Cooling water changes here from a hose fitting to a copper tube. Put the datum on the steel deck's top face, at the centre of the two screw holes.

The deck is painted and 4 mm thick, with 5.5 mm holes at y = ±8 for M5 screws from below, which have toothed washers under their heads. The fitting has a G1/4 thread 8 mm long and an O-ring, and points forward along an axis at z = 38. It stands 22 mm out, and a panel's inner face is at y = -60; keep at least 20 mm between them for a finger on the release ring. From behind, on the same axis, comes a copper tube 8 mm outside and 6 mm inside, straight from y = 23 forward. It may be cut to length.

Test pressure is 6 bar, and flow 2 l/min through at least 5 mm. The part must also earth the tube to the deck. Sides and top are free. We need 80 a year.

Brass C360 suits all three jobs: it taps cleanly, takes soft solder with the copper tube, and conducts to the deck. The body is sawn from 25 x 32 mm bar, 50 mm high, and then only drilled and tapped.

The front face is at y = -16, which leaves 22 mm for a finger in front of the fitting. The G1/4 hole is 17 mm deep for an 8 mm thread, so the tap has room to run out. About 5.9 mm of brass remains on each side of it and 5.4 mm above.

At the rear an 8.1 mm socket, 9 mm deep, takes the tube with 0.1 mm of play on the diameter for solder. A 6 mm bore joins the two holes, the same as the tube's, so the block doesn't throttle the flow.

Two M5 holes, 16 mm apart and 15 mm deep, enter from below and end well under the water passage. Two screws keep the block from turning on the deck, and complete the earth path: the block stands on paint, but the toothed washers cut through it under the deck.

The model, in CadQuery:

```python
"""Port block. G1/4 port in front, the tube's solder socket behind. Its two screws earth the tube, by toothed washers under the deck."""

from math import radians, tan
import cadquery as cq

BLIND = 15  # depth of blind M5 holes
DRILL_POINT = 118
HOSE_H = 38
TUBE_D = 8
TUBE_WALL = 1
PORT_W, PORT_L, PORT_H, PORT_SCREW_PITCH, SOLDER_DEPTH, SOLDER_PLAY = 25, 32, 50, 16, 9, 0.1
G14_D = 13.16
G14_DEPTH = 17


def drilled(d, depth):
    """A blind hole with the drill's point, down from z = 0."""
    return (
        cq.Workplane("XZ")
        .polyline([(0, 0), (0, -depth - d / 2 / tan(radians(DRILL_POINT / 2))), (d / 2, -depth), (d / 2, 0)])
        .close()
        .revolve(360, (0, 0), (0, 1))
    )


port, socket, screw = drilled(G14_D, G14_DEPTH), drilled(TUBE_D + SOLDER_PLAY, SOLDER_DEPTH), drilled(5, BLIND)
port = port.rotate((0, 0, 0), (1, 0, 0), 90).translate((0, -PORT_L / 2, HOSE_H))
socket = socket.rotate((0, 0, 0), (1, 0, 0), -90).translate((0, PORT_L / 2, HOSE_H))
screw = screw.rotate((0, 0, 0), (1, 0, 0), 180)

block = (
    cq.Workplane("XY")
    .box(PORT_W, PORT_L, PORT_H, centered=(True, True, False))
    .cut(port)
    .cut(cq.Workplane("XZ", origin=(0, 0, HOSE_H)).circle((TUBE_D - 2 * TUBE_WALL) / 2).extrude(PORT_L, both=True))
    .cut(socket)
    .cut(screw.translate((0, -PORT_SCREW_PITCH / 2, 0)))
    .cut(screw.translate((0, PORT_SCREW_PITCH / 2, 0)))
)

result = block
```
